The crown of a small outrunner's rotor joins shaft, magnet ring and propeller. Depths are below the propeller's seat.

- Propeller: flat seat, M2 screws on a 5 mm circle; 4 N of thrust, 0.04 N m peak torque.
- Shaft: 2.01 mm press seat, with a shoulder at 3.7 mm.
- Steel ring: 20.8 mm bore, 23 mm outside, top edge at 1.8 mm.
- Fourteen magnets inside the ring, each 21° long and with tops at 3.8 mm, need even spacing and a stop.
- Stator: 18 mm diameter, top at 4.0 mm. Its winding rises to 3.1 mm depth between radii 5.3 and 8 mm and needs air.
- The bearing tube, 8 mm in diameter, ends at 4.0 mm, flush with its bearing. A shim washer, 4 mm wide and 0.3 mm thick, lies between bearing and hub.
- Unloaded speed is 51,800 rpm; all seats must run true.
- 4,000 a year.

The shaft fit picks the alloy. An interference of 0.01 mm in a 2 mm bore stresses a plain hub to an estimated 385 MPa. That would yield 6061 at about 276 MPa, but 7075-T6 bears 503 MPa.

The bore and the ring's spigot are turned in one chucking, so that they run true. The spigot is 20.84 mm, a 0.04 mm press in the ring. Its lower end is milled into fourteen teeth 1 mm high. They space the magnets, and the floors between them set the magnets' height.

The hub's boss is 8 mm wide and stops 0.3 mm above the bearing tube. Four M2 holes run through it, with 0.5 mm of wall towards the shaft and outside.

The crown's underside clears the winding by 0.8 mm. Five swept spokes carry it, and the openings between them let air in. Each spoke has a shallow groove. The piece is anodised with the bore and the spigot masked. A 0.01 mm film would narrow the bore by about 0.01 mm, which doubles the shaft's interference and takes the hub to about 770 MPa, more than 7075-T6 bears.

CAD program (build123d, mm):

```python
"""Bell top. z runs up from the underside of the motor's base; the propeller's seat is at z = 13.3."""

import math
from build123d import *

STATOR_H = 4
STATOR_Z = 5.3
TUBE_TOP = STATOR_Z + STATOR_H
BELL_D, RING_Z, RING_H = 23, 4.2, 7.3
RING_BORE = 20.8
POLES = 14
MAGNET_ARC = 21
MAGNET_H = 4.5
MAGNET_Z = 5
COMB_H, COMB_PLAY = 1, 0.03  # fourteen teeth of the bell's spigot space the magnets, which stop on the floors between them
COMB_Z = MAGNET_Z + MAGNET_H - COMB_H
SHIM_T = 0.3
BELL_Z = TUBE_TOP + SHIM_T
BELL_SEAT_Z = RING_Z + RING_H
BELL_RIM_Z, BELL_HUB_Z, BELL_HUB_R, BELL_CHAMFER = 12.1, 13.3, 5, 0.3
BELL_INNER_R, BELL_UNDER_Z = 9.6, 11
BELL_BOSS_D, SPIGOT_D, BELL_BORE = 8, RING_BORE + 0.04, 2
SPOKES, SPOKE_W, SPOKE_OFFSET, SPOKE_SWEEP = 5, 1.8, 2.7, 15
HUB_FLAT, HUB_FLAT_ANGLE, WINDOW_FILLET = 4.2, 65, 0.8
WEB_Z, WEB_ANGLE = 11.7, 24
FLUTE_D, FLUTE_DEPTH, FLUTE_FROM, FLUTE_TO = 1, 0.35, 4.8, 9.6
PROP_PCD = 5
PROP_HOLE_TURN = 24
LEAD_IN = 0.2


def outline(corners):
    """A flat shape through corners (x, y, radius)."""
    points = [(x, y) for x, y, _ in corners]
    if sum(a[0] * b[1] - a[1] * b[0] for a, b in zip(points, points[1:] + points[:1])) < 0:
        points.reverse()
    with BuildSketch() as shape:
        Polygon(*points, align=None)
        for x, y, radius in corners:
            if radius:
                fillet(shape.vertices().sort_by_distance((x, y, 0))[0], radius)
    return shape.sketch


def revolved(profile):
    """The half section (radius, z) of a round piece."""
    with BuildSketch(Plane.XZ) as section:
        add(outline([(r, z, 0) for r, z in profile]))
    return section.sketch


def bell_height(radius):
    """The bell's crown falls from the hub to the rim."""
    return BELL_HUB_Z - (BELL_HUB_Z - BELL_RIM_Z) * max(radius - BELL_HUB_R, 0) / (BELL_D / 2 - BELL_CHAMFER - BELL_HUB_R)


def bell_windows(web):
    """The five openings between the swept spokes; with web, less the low web behind each spoke."""
    pitch, far = 360 / SPOKES, BELL_D
    corner = (HUB_FLAT - (SPOKE_OFFSET + SPOKE_W / 2) * math.sin(math.radians(HUB_FLAT_ANGLE))) / math.cos(math.radians(HUB_FLAT_ANGLE))
    above, below = (Align.CENTER, Align.MIN), (Align.CENTER, Align.MAX)
    with BuildSketch() as window:
        Circle(BELL_INNER_R)
        with Locations(Pos(corner, SPOKE_OFFSET + SPOKE_W / 2) * Rot(0, 0, WEB_ANGLE if web else 0)):
            Rectangle(far, far, align=above, mode=Mode.INTERSECT)
        with Locations(Rot(0, 0, pitch) * Pos(0, SPOKE_OFFSET - SPOKE_W / 2)):
            Rectangle(far, far, align=below, mode=Mode.INTERSECT)
        with Locations(Rot(0, 0, HUB_FLAT_ANGLE - 90) * Pos(0, HUB_FLAT)):
            Rectangle(far, far, align=above, mode=Mode.INTERSECT)
        fillet(window.vertices(), WINDOW_FILLET)
    with BuildSketch() as windows:
        with PolarLocations(0, SPOKES, start_angle=-SPOKE_SWEEP):
            add(window.sketch)
    return windows.sketch


def flute_lines():
    """Centres of the ball that cuts the groove along each spoke."""
    ends = [Vector(x, SPOKE_OFFSET, bell_height(math.hypot(x, SPOKE_OFFSET)) + FLUTE_D / 2 - FLUTE_DEPTH) for x in (FLUTE_FROM, FLUTE_TO)]
    return [[end.rotate(Axis.Z, 360 * k / SPOKES - SPOKE_SWEEP) for end in ends] for k in range(SPOKES)]


def prop_holes():
    return [tuple(Vector(PROP_PCD / 2, 0).rotate(Axis.Z, PROP_HOLE_TURN + 90 * k))[:2] for k in range(4)]


def seat_flanks():
    """The angles of the two teeth's faces beside the first magnet."""
    play = math.degrees(COMB_PLAY / BELL_INNER_R)
    return -play, MAGNET_ARC + play


bore, spigot, rim = BELL_BORE / 2, SPIGOT_D / 2, BELL_D / 2
seat = outline([(0, 0, 0), *[tuple(Vector(rim, 0).rotate(Axis.Z, angle)) for angle in seat_flanks()]])
with BuildPart() as bell:
    revolve(revolved([(bore + LEAD_IN, BELL_Z), (BELL_BOSS_D / 2, BELL_Z), (BELL_BOSS_D / 2, BELL_UNDER_Z), (BELL_INNER_R, BELL_UNDER_Z), (BELL_INNER_R, COMB_Z), (spigot - LEAD_IN, COMB_Z),
                      (spigot, COMB_Z + LEAD_IN), (spigot, BELL_SEAT_Z), (rim, BELL_SEAT_Z), (rim, BELL_RIM_Z - BELL_CHAMFER), (rim - BELL_CHAMFER, BELL_RIM_Z),
                      (BELL_HUB_R, BELL_HUB_Z), (bore, BELL_HUB_Z), (bore, BELL_Z + LEAD_IN)]), Axis.Z)
    with BuildSketch(Plane.XY.offset(COMB_Z)):
        with PolarLocations(0, POLES):
            add(seat)
    extrude(amount=COMB_H, mode=Mode.SUBTRACT)
    extrude(bell_windows(web=True), BELL_HUB_Z, mode=Mode.SUBTRACT)
    extrude(Pos(0, 0, WEB_Z) * bell_windows(web=False), BELL_HUB_Z, mode=Mode.SUBTRACT)
    for start, end in flute_lines():
        with BuildSketch(Plane((start + end) / 2, x_dir=end - start, z_dir=(end - start).cross(Vector(0, 0, 1)))) as ball_path:
            SlotCenterToCenter((end - start).length, FLUTE_D)
            split(bisect_by=Plane.XZ)
        revolve(axis=Axis(start, end - start), mode=Mode.SUBTRACT)
    with Locations(*prop_holes()):
        Hole(1, depth=BELL_HUB_Z)  # M2

result = bell.part
```
